This is the right half of the frame of a 95 kg drawout breaker; 240 a year. Datum: x from the breaker's mid-plane, y rearward from the door face, z up from the window's centre.

- Left half: its cross bar ends at x = 0, y = 120 to 125, z = −91 to −45. The halves are joined for good.
- Front channel: its flange ends at y = 120, x = 96 to 100.
- Pole base: front face y = 500, M8 bolts at x = 183, z = −70 and 45.
- Running-gear plate: outer face x = 202, M8 bolts at y = 160 and 465, z = −72.
- Forks swing from x = 207.5 outward.
- A rod with a 39 mm head is inserted along x at y = 430, z = 25.
- An 8 mm button stem passes at x = 21, z = −70.
- A locking dog in the cell, at y = 347 to 373, rises to z = −71 when the breaker is drawn out 64 mm. On the breaker it then lies at y = 411 to 437.
- Hoist hook at y = 340. Racking thrust up to 2.2 kN.

Everything here hangs on flat faces at right angles, so I fold the half-frame from one 5 mm S235 sheet. The side wall fills x = 202 to 207, between the running gear and the forks.

In front, a flange runs on to the mid-plane as a cross bar 46 mm high, and is welded there to the left half. Above the bar the flange is cut back to 24 mm. At the rear, a 39 mm flange has two M8 threads for the pole base, so no nuts are needed.

Holes in the wall:
- 9 mm for the running gear's M8 bolts.
- 40 mm to pass the rod's 39 mm head.
- 24 mm for the hook. With half of 95 kg on it, 14 mm of steel above sees 466/(2 × 14 × 5) = 3.3 MPa in shear.

The button stem has a 10 mm hole in the cross bar. The lower edge has a notch 32 mm long, up to z = −68, which clears the raised dog by 3 mm.

The part in FreeCAD (millimetres):

```python
"""Right feeder side."""

import FreeCAD as App
import Part
from FreeCAD import Vector

# 1600 A, charged by hand
FEEDER_SIDE = 207
FEEDER_CLOSE = (21, -70)
FEEDER_BASE_BOLTS = (183, (-70, 45))
CROSS_BAR_Y = 120
CROSS_BAR_Z = (-91, -45)
FEEDER_SIDE_Z = (-91, 66)
FEEDER_SIDE_T = 5
HANGER_BOLTS = [(160, -72), (465, -72)]
FEEDER_FRONT_FLANGE = 24
FEEDER_REAR_FLANGE = 39
FEEDER_LIFTING_HOLE = (340, 40)
MECHANISM_Y = 125
BASE_Y = 500
CROSSBAR_AT = (430, 25)
CROSSBAR_PORT = 40
RACK_TRAVEL = 64
LOCK_DOG_AT = (360, -96)
LOCK_NOTCH = (32, 46)


def holes(shape, axis, a, b, d, spots):
    """Drill along x at (y, z) spots, or along y at (x, z) spots."""
    drills = []
    for u, v in spots:
        if axis == "x":
            drills.append(Part.makeCylinder(d / 2, b - a, Vector(a, u, v), Vector(1, 0, 0)))
        else:
            drills.append(Part.makeCylinder(d / 2, b - a, Vector(u, a, v), Vector(0, 1, 0)))
    return shape.cut(drills)


def rounded_block(x, y0, y1, radius):
    """Block from the middle out to x, with its two outer upright edges rounded."""
    z0, z1 = FEEDER_SIDE_Z
    block = Part.makeBox(x, y1 - y0, z1 - z0, Vector(0, y0, z0))
    upright = [e for e in block.Edges if e.BoundBox.XMin > x - 0.01 and e.BoundBox.ZLength > 1]
    return block.makeFillet(radius, upright)


def feeder_side():
    """Half of the frame: its front flange runs on to the middle as the cross bar."""
    t, x1, (z0, z1) = FEEDER_SIDE_T, FEEDER_SIDE, FEEDER_SIDE_Z
    x0, edge = x1 - t, x1 - FEEDER_FRONT_FLANGE

    # folded sheet, bent with an inner radius of t
    side = rounded_block(x1, CROSS_BAR_Y, BASE_Y, 2 * t)
    side = side.cut(rounded_block(x0, CROSS_BAR_Y + t, BASE_Y - t, t))
    side = side.cut(Part.makeBox(x1 - FEEDER_REAR_FLANGE, t, z1 - z0, Vector(0, BASE_Y - t, z0)))

    # front flange above the cross bar
    side = side.cut(Part.makeBox(edge, t, z1 - CROSS_BAR_Z[1], Vector(0, CROSS_BAR_Y, CROSS_BAR_Z[1])))
    for z, radius in ((CROSS_BAR_Z[1], 8), (z1, 6)):
        corner = Vector(edge, CROSS_BAR_Y + t / 2, z)
        side = side.makeFillet(radius, [e for e in side.Edges if e.CenterOfMass.distanceToPoint(corner) < 0.01])

    side = holes(side, "x", x0, x1, 9, HANGER_BOLTS)
    side = holes(side, "x", x0, x1, CROSSBAR_PORT, [CROSSBAR_AT])
    side = holes(side, "x", x0, x1, 24, [FEEDER_LIFTING_HOLE])
    side = holes(side, "y", BASE_Y - t, BASE_Y, 8, [(FEEDER_BASE_BOLTS[0], z) for z in FEEDER_BASE_BOLTS[1]])
    return side


side = feeder_side()
side = holes(side, "y", CROSS_BAR_Y, MECHANISM_Y, 10, [FEEDER_CLOSE])

# for the locking lever
w, h = LOCK_NOTCH
notch = Part.makeBox(FEEDER_SIDE_T, w, h, Vector(FEEDER_SIDE - FEEDER_SIDE_T,
                                                 LOCK_DOG_AT[0] + RACK_TRAVEL - 1 - w / 2,
                                                 FEEDER_SIDE_Z[0] - h / 2))
notch = notch.makeFillet(2, [e for e in notch.Edges if e.BoundBox.XLength > 1])
side = side.cut(notch)

result = side
Part.show(result)
```
